A child switches a toy's camera on by pressing this part, which passes the push to a small switch on the circuit board inside. Depths count from the cover's outer face: the cover is 1.5 mm thick and has an opening of 6.8 × 5.8 mm with 2.8 mm corner radii, and the switch's plunger, 3.5 mm across and centred under it, ends at 3.0 mm, moves 0.25 mm and needs 1.6 N. The button must not fall out or hold the switch down when the parts vary, an indicator lamp sits 7 mm from its centre, and 20,000 a year are needed.

The switch already has a spring, so the button can lie loose between plunger and cover. That makes it one small ABS moulding with no hinge and no spring.

The cap is 6.5 × 5.5 mm, which leaves 0.15 mm all round in the opening, and it stands 0.7 mm proud. Pressed by the switch's 0.25 mm it is still 0.45 mm proud, so a finger always gets the full stroke. Its top edge is bevelled.

Under the cover a flange of 8.6 × 7.6 mm keeps it in. It overlaps the opening by 0.9 mm a side, more than the cap can shift. The flange is 1.15 mm thick and rests on the plunger at 3.0 mm depth, so its top lies 0.35 mm below the cover. That gap takes up the variation of board, switch and cover; without it a tight set of parts would keep the switch pressed. The flange reaches only 4.3 mm from the centre, clear of the lamp.

The part in build123d (millimetres):

```python
"""Camera button, centred on x = y = 0. z counts upward, and the cover's outer face lies at z = 50."""

import math
from build123d import *

DRAFT = 0.8


def tan(degrees):
    return math.tan(math.radians(degrees))


BOARD_T = 1.6
CAMERA_TOP = 50
CAMERA_WALL = 1.5
CAMERA_BOARD_AT = 41.1
TACT_HIGH = 4.3
BUTTON_PLAY = 0.35


def rect(x0, x1, y0, y1, radius=0):
    return [(x0, y0, radius), (x1, y0, radius), (x1, y1, radius), (x0, y1, radius)]


def outline(corners, inset=0.0, z=0.0):
    """A closed wire through corners (x, y) or (x, y, radius), moved inward by inset."""
    spots = [Vector(c[0], c[1], z) for c in corners]
    hand = math.copysign(1, sum(a.cross(b).Z for a, b in zip(spots, spots[1:] + spots[:1])))
    bends = []
    for k, spot in enumerate(spots):
        come, go = (spot - spots[k - 1]).normalized(), (spots[(k + 1) % len(spots)] - spot).normalized()
        turn = math.atan2(come.cross(go).Z, come.dot(go))
        left = Vector(-come.Y - go.Y, come.X + go.X).normalized() / math.cos(turn / 2)
        spot, radius = spot + left * hand * inset, corners[k][2] if len(corners[k]) > 2 else 0
        if radius:
            radius = max(radius - inset * hand * math.copysign(1, turn), 0.2)
            reach = radius * abs(math.tan(turn / 2))
            bends.append([spot - come * reach, spot + left * math.copysign(radius * (1 - math.cos(turn / 2)), turn), spot + go * reach])
        else:
            bends.append([spot])
    edges = []
    for bend, following in zip(bends, bends[1:] + bends[:1]):
        if len(bend) > 1:
            edges.append(Edge.make_three_point_arc(*bend))
        if (bend[-1] - following[0]).length > 1e-5:
            edges.append(Edge.make_line(bend[-1], following[0]))
    return Wire(edges)


def stack(corners, levels, at=Plane.XY):
    """A ruled solid through one outline at several levels (z, inset)."""
    return Solid.make_loft([at * outline(corners, inset, z) for z, inset in levels], ruled=True)


def prism(corners, z0, z1, draft=DRAFT, inset=0.0, at=Plane.XY):
    """The outline at z0, drawn out to z1 and narrowing on the way by the draft."""
    if not draft:
        return Solid.extrude(Face(at * outline(corners, inset, z0)), at.z_dir * (z1 - z0))
    return stack(corners, [(z0, inset), (z1, inset + abs(z1 - z0) * tan(draft))], at)


under = CAMERA_TOP - CAMERA_WALL
with BuildPart() as button:
    add(stack(rect(-3.25, 3.25, -2.75, 2.75, 2.65), [(under - 0.5, 0), (CAMERA_TOP + 0.3, 0.03), (CAMERA_TOP + 0.7, 0.5)]))
    add(prism(rect(-4.3, 4.3, -3.8, 3.8, 3.5), under - BUTTON_PLAY, CAMERA_BOARD_AT + BOARD_T + TACT_HIGH))

result = button.part
```
